- Carries a hand-guided tool head under a hoist and lets the user shift the hanging point until the head is level.
- Datum: the rear face of the steel foot at the beam's front end.
- Hanger: a shackle with a 21 mm jaw, a 16 mm pin and eyes 30 mm across. The hoist link in its bow leaves 40 mm free above the pin's centre.
- The hanging point must be adjustable from about 20 to 220 mm behind the foot, in steps of no more than 30 mm.
- Rear end: a steel plate 76 mm wide and 40 mm high carries the start handle, 240 to 260 mm behind the foot.
- Load: 345 N at any hanging point, with the head held level.
- Indoor workshop; 25 a year.

The shackle decides the section. A 20 mm bar enters the 21 mm jaw with half a millimetre each side, and a height of 40 mm matches the rear plate and stays well below the link. Bright flat bar comes in this size, so the beam is only sawn to 248 mm, drilled and chamfered, and its long edges, which are sharp on bright bar, are rounded to 2 mm. S355 suits the welds at both ends; it is plated after welding.

Nine holes of 16.5 mm, 25.4 mm apart, start 22.5 mm from the foot and end at 225.7 mm. They leave 11.75 mm of steel above and below. Both rims are chamfered 0.5 mm to lead the pin in.

The welds set where the row starts. With the first hole at 19.5 mm, the shackle's eyes would reach to 4.5 mm from the foot, where the 5 mm fillets on the beam's sides stand in their way. From 22.5 mm they stay 7.5 mm from the foot, and at the last hole 7.3 mm from the rear plate, so they clear the welds at both ends by about 2 mm.

From the last hole, the moment at the foot is 345 N × 0.226 m = 78 N m. On a section modulus of 5,300 mm³ that is 15 MPa, so strength does not govern.

The model, in OpenSCAD:

```openscad
// Beam.

$fn = 96;

EDGE = 0.5;  // lead-in chamfer
BEAM_W = 20;
BEAM_H = 40;
BEAM_L = 248;
BEAM_CORNER = 2;
BEAM_HOLE = 16.5;
BEAM_PITCH = 25.4;
BEAM_FIRST = 22.5;  // keeps the shackle's eyes clear of the welds at both ends
BEAM_HOLES = 9;
BEAM_SPOTS = [for (k = [0 : BEAM_HOLES - 1]) BEAM_FIRST + k * BEAM_PITCH];
eps = 0.01;

// Hole along z, centred on the origin, chamfered at both mouths
module beam_hole() {
    r = BEAM_HOLE / 2;
    inner = BEAM_W / 2 - EDGE;
    outer = BEAM_W / 2 + eps;
    rotate_extrude()
        polygon([
            [0, -outer],
            [r + EDGE + eps, -outer],
            [r, -inner],
            [r, inner],
            [r + EDGE + eps, outer],
            [0, outer]
        ]);
}

module beam() {
    difference() {
        linear_extrude(BEAM_L)
            offset(r = BEAM_CORNER)
                offset(delta = -BEAM_CORNER)
                    square([BEAM_W, BEAM_H], center = true);
        for (z = BEAM_SPOTS)
            translate([0, 0, z])
                rotate([0, 90, 0])
                    beam_hole();
    }
}

beam();
```
